- Fixed hollow axle on which a robot's sensor head turns, ±175°. One per robot, 40 a year.
- Datum: top face of the aluminium plate that holds it. The plate has a 24 mm hole and is 10 thick there.
- Two 6805 bearings (25 x 37 x 7) with a spacer between them fill the height from 2 to 74. Only their inner rings may touch anything fixed.
- A standard 25 x 1.2 circlip keeps them down.
- A plastic liner for the camera leads goes in from the top and runs the full length. It is 17.8 in diameter, and 18.08 over its top 10.
- Load: a 1.3 kg head, and a hand pushing it with 50 N, 100 above the plate.
- Indoors, dusty, no upkeep.

The bearings want a true 25 mm seat that never rusts, and the leads want the largest hole through it. I turn the spindle from stainless steel 303, which cuts cleanly and needs no plating that would upset the fits.

The journal and the 18 mm bore are turned in one set-up, and the foot follows in a collet. The foot is 24.06 in diameter and presses into the plate's 24 mm hole. A collar of 28.5, 2 mm high, stops it there and lifts the lower bearing off the plate. It bears on the inner ring only.

The circlip's groove starts at 74, right above the stack, and the end stands 4 mm higher to back it.

A push of 50 N at 100 mm is 5 N m. In the ring section at the foot, 24 over 18, that gives about 5 MPa.

The model, in OpenSCAD:

```openscad
// Pan spindle.

$fn = 96;

PAN_Z = 1160;
PAN_PLATE_T = 12;
SPINDLE_D = 25;
SPINDLE_BORE = 18;
SPINDLE_FOOT = 24;
SPINDLE_COLLAR = 28.5;
PAN_HUB_Z = 1174;
HEAD_Z = 1246;
PAN_TOP = PAN_Z + PAN_PLATE_T;
SPINDLE_STEP = PAN_HUB_Z - PAN_TOP;

// A round piece, from the (diameter, z) points of half its section.
module turned(profile) {
    rotate_extrude()
        polygon([for (p = profile) [p[0] / 2, p[1]]]);
}

// DIN 471, 25 x 1.2
SPINDLE_CLIP = HEAD_Z - PAN_TOP;
SPINDLE_GROOVE = 23.9;
CLIP_SLOT = 1.3;

SPINDLE_TOP = SPINDLE_CLIP + 4;
SPINDLE_PRESS = SPINDLE_FOOT + 0.06;
SPINDLE_END = 0.5 - PAN_PLATE_T;

difference() {
    turned([
        [SPINDLE_BORE + 1, SPINDLE_TOP],
        [SPINDLE_D - 1, SPINDLE_TOP],
        [SPINDLE_D, SPINDLE_TOP - 0.5],
        [SPINDLE_D, SPINDLE_STEP],
        [SPINDLE_COLLAR, SPINDLE_STEP],
        [SPINDLE_COLLAR, 0],
        [SPINDLE_PRESS, 0],
        [SPINDLE_PRESS, SPINDLE_END + 1],
        [SPINDLE_PRESS - 1, SPINDLE_END],
        [SPINDLE_BORE, SPINDLE_END],
        [SPINDLE_BORE, SPINDLE_TOP - 0.5]
    ]);
    turned([
        [SPINDLE_GROOVE, SPINDLE_CLIP],
        [SPINDLE_COLLAR, SPINDLE_CLIP],
        [SPINDLE_COLLAR, SPINDLE_CLIP + CLIP_SLOT],
        [SPINDLE_GROOVE, SPINDLE_CLIP + CLIP_SLOT]
    ]);
}
```
